What we need is the plate that a video camera stands on inside its tilting cradle, under a blimp. Twelve a year.

Datum: the middle of the cradle, x across and y backward from the tilt axis. The camera's base covers x = ±58 and y = -10 to 32, with a 1/4-20 tripod thread at x = 0, y = 10. Ahead of its front face a round grip also stands on the plate, from x = -55 to -29 and out to y = -23, and the lens barrel, just above the plate, spans x = -8 to 48. The cradle's side plates have their inner faces at x = ±73 and slots for 16 mm tabs at y = ±18. Its front plate has its rear face at y = -31 and slots for 10 mm tabs at x = ±62. All are 3 mm thick.

The cradle tilts until the lens points 10° past straight down, over people, so the camera must stay put even if its screw works loose. Design for 20.6 N downward at the middle and a 30 N knock sideways.

Over a crowd one screw is not enough, so the plate provides for two fixings. A 6.6 mm hole takes the tripod screw. Just ahead of the camera's front face, at x = -19, between grip and lens, a slot 20 mm long and 3 wide takes a 16 mm hook-and-loop strap, which goes round the camera and the plate's rear edge.

The plate is laser-cut from 3 mm plywood. Between the side plates it spans 146 mm, and 20.6 N in the middle bends it with 750 N mm. Across the screw's hole 58 mm of wood is left, so the stress is about 9 MPa, low for birch plywood whose face grain runs from side plate to side plate. It must be cut that way round: across the face grain, thin three-ply bears only about 10 MPa.

It is 65 mm deep, from the front plate to y = 34. That carries the camera's whole base, with 2 mm behind it so that the strap pulls on wood as well as on the camera.

Two tabs on each side and two in front fill the slots of their neighbours. The glued corner takes the sideways knock in the plate's own plane.

The model, in CadQuery:

```python
"""Cradle floor."""

import cadquery as cq

PLY = 3
HOUSING_H = 8
HUB_GAP = 0.5
PINION_H = 15.5
SPINDLE_Z = HOUSING_H + PINION_H + HUB_GAP + PLY
YOKE_X = 100
CRADLE_X = YOKE_X - SPINDLE_Z
CRADLE_HALF = 34
CRADLE_TAB = 16
CRADLE_TABS_Y = (-18, 18)
FRONT_Y = PLY - CRADLE_HALF
FLOOR_TABS_X = (-62, 62)
FLOOR_TAB = 10
CAMERA_Y = (-10, 32)
TRIPOD_Y = 10
CAMERA_STRAP_X = -19
STRAP_W = 16

panel = cq.Workplane("XY", origin=(0, FRONT_Y, 0)).box(
    2 * CRADLE_X, CRADLE_HALF - FRONT_Y, PLY, centered=(True, False, False)
)
side_tabs = (
    cq.Workplane("XY")
    .pushPoints([(0, y) for y in CRADLE_TABS_Y])
    .rect(2 * (CRADLE_X + PLY), CRADLE_TAB)
    .extrude(PLY)
)
front_tabs = (
    cq.Workplane("XY")
    .pushPoints([(x, FRONT_Y) for x in FLOOR_TABS_X])
    .rect(FLOOR_TAB, 2 * PLY)
    .extrude(PLY)
)
tripod_hole = cq.Workplane("XY").center(0, TRIPOD_Y).circle(6.6 / 2).extrude(PLY)
strap_slot = (
    cq.Workplane("XY")
    .center(CAMERA_STRAP_X, CAMERA_Y[0] - PLY / 2)
    .slot2D(STRAP_W + 1 + PLY, PLY)
    .extrude(PLY)
)

floor = panel.union(side_tabs).union(front_tabs).cut(tripod_hole).cut(strap_slot)

result = floor
```
